Bars that push a landed drone to the middle of its dock are moved by a lead screw at each end. This part joins a bar's end to the screw's nut.

Datum: the screw's axis, 27 mm above the deck. The brass nut has a body 10.2 mm across and 11.5 mm long, and a 22 mm flange with 3.4 mm holes on a 16 mm circle. The bar is a tube 20 mm wide along the screw and 12 mm high. It ends 17 mm inside the axis and has an upright 4.5 mm hole at 29 mm. Its centre lies 8 mm above the axis on half the dock's screws and 8 mm below on the others.

An optical sensor looks along the screw, 18 mm outside the axis and level with it, and must see the part. Push: 75 N along the screw, 125 N at most. Outdoors; 400 a year.

One shape should serve both bar heights. I put the bar's pocket 8 mm off the axis and keep the rest symmetrical, so the block is simply turned over for the lower bars.

The pocket is closed on four sides and lies square to the nut's bore, and a bolt hole crosses it. That suits printing in PA12 powder. For 400 small pieces a year no mould is needed.

The block is 28 mm long, 32 mm high and reaches 38 mm inward. The pocket has 0.2 mm play round the bar and 3.8 mm walls that take the push. An M4 bolt passes block and bar. The nut's body enters a 10.5 mm bore, and two 2.9 mm screws hold its flange in 2.3 mm pilot holes. A 10 mm high rib reaches from 14 to 21 mm outside the axis, where the sensor looks.

CAD program (OpenSCAD, mm):

```openscad
// Nut block. Turned over, it carries the lower bar.

$fn = 96;

CLEAR_4 = 4.5;
PILOT = 2.3;  // for tapping screws
BAR_W = 20;
BAR_H = 12;
BAR_RISE = 8;
BAR_END = 17;
length = 28;
height = 32;
NUT_BLOCK_OUT = 14;
NUT_BLOCK_IN = 38;
BAR_BOLT = 29;
NUT_PCD = 16;
FLAG_OUT = 21;  // a rib on the nut block, which the optical sensor sees
FLAG_H = 10;
eps = 0.01;

// Side view of the block: y to the right, z up.
module outline() {
    hull()
        for (side = [-1, 1]) {
            translate([-NUT_BLOCK_OUT + 3, side * (height / 2 - 3)])
                circle(3);
            translate([NUT_BLOCK_IN - 1, side * (height / 2 - 1)])
                circle(1);
        }
    translate([-FLAG_OUT, -FLAG_H / 2])
        square([FLAG_OUT - NUT_BLOCK_OUT + 1, FLAG_H]);
}

module carrier() {
    difference() {
        rotate([90, 0, 90])
            linear_extrude(length, center = true)
                difference() {
                    outline();
                    circle(d = 10.5);
                    for (y = [-NUT_PCD / 2, NUT_PCD / 2])
                        translate([y, 0])
                            circle(d = PILOT);
                }

        // pocket for the bar
        translate([-BAR_W / 2 - 0.2, BAR_END - 0.5, BAR_RISE - BAR_H / 2 - 0.2])
            cube([BAR_W + 0.4, NUT_BLOCK_IN - BAR_END + 0.5 + eps, BAR_H + 0.4]);

        // bar bolt
        translate([0, BAR_BOLT, 0])
            cylinder(d = CLEAR_4, h = 2 * height, center = true);
    }
}

carrier();
```
